- Stiffens the strip between two air filters that lie side by side in a tray under a clean store's roof.
- Tray: 2 mm steel, coated after welding. Between its two air openings a strip 36.2 mm wide and 534 mm long is left. Beyond the strip's ends the flat floor goes on for about 16 mm, and the tray ends after 20.
- Filters: 4.2 kg each, on foam gaskets along the strip. Each frame's rim is 18 mm wide, and air comes down right beside it.
- The gaskets are squeezed by only 2 mm, so the strip must stay straight to well within that.
- Load: half of each filter's weight, 41 N in all, spread along the strip. The gaskets' own force is still to be measured.
- Room: 123 mm below the tray, down to a beam.
- The air there must meet ISO class 4.
- 24 a year.

Left alone, the strip is far too soft. It is 36 x 2 mm over a 534 mm span, with I = 24 mm⁴. Resting freely at its ends it would sag 5 x 41 x 534³ / (384 x 206000 x 24) = 16 mm, and the gaskets follow only 2.

So a folded channel is welded under it: 2 mm DC01, 30 mm high, cut by laser and bent. Its I is about 17,000 mm⁴, which brings the sag from the filters' weight down to some 0.02 mm. That leaves a wide margin for the gaskets' force, which isn't known yet. DC01 welds to the steel tray and is coated with it.

The channel is 36 mm wide, as much as both filter rims together, so it stands in nobody's air. At 570 mm long it laps 18 mm past each end of the strip and passes its load to the tray's rim. The web lies against the tray and the open side faces down, where it can be coated and wiped.

The part in OpenSCAD (millimetres):

```openscad
// Roof channel.

$fn = 96;

PLATE = 2;
FILTER_W = 570;
FILTER_RIM = 18;
CHANNEL_H = 30;
eps = 0.01;

// A section with square corners at the top and round ones at the bottom.
module trough(width, bottom, top, r) {
    hull() {
        for (x = [-1, 1] * (width / 2 - r))
            translate([x, bottom + r]) circle(r);
        translate([-width / 2, bottom + r]) square([width, top - bottom - r]);
    }
}

// Drawn upside down: its web lies on z = 0, the tray's underside, and z points down from there.
// Bends have an inside radius of PLATE.
module channel(width, length) {
    rotate([90, 0, 0])
        linear_extrude(length, center = true)
            difference() {
                trough(width, 0, CHANNEL_H, 2 * PLATE);
                trough(width - 2 * PLATE, PLATE, CHANNEL_H + eps, PLATE);
            }
}

channel(2 * FILTER_RIM, FILTER_W);
```
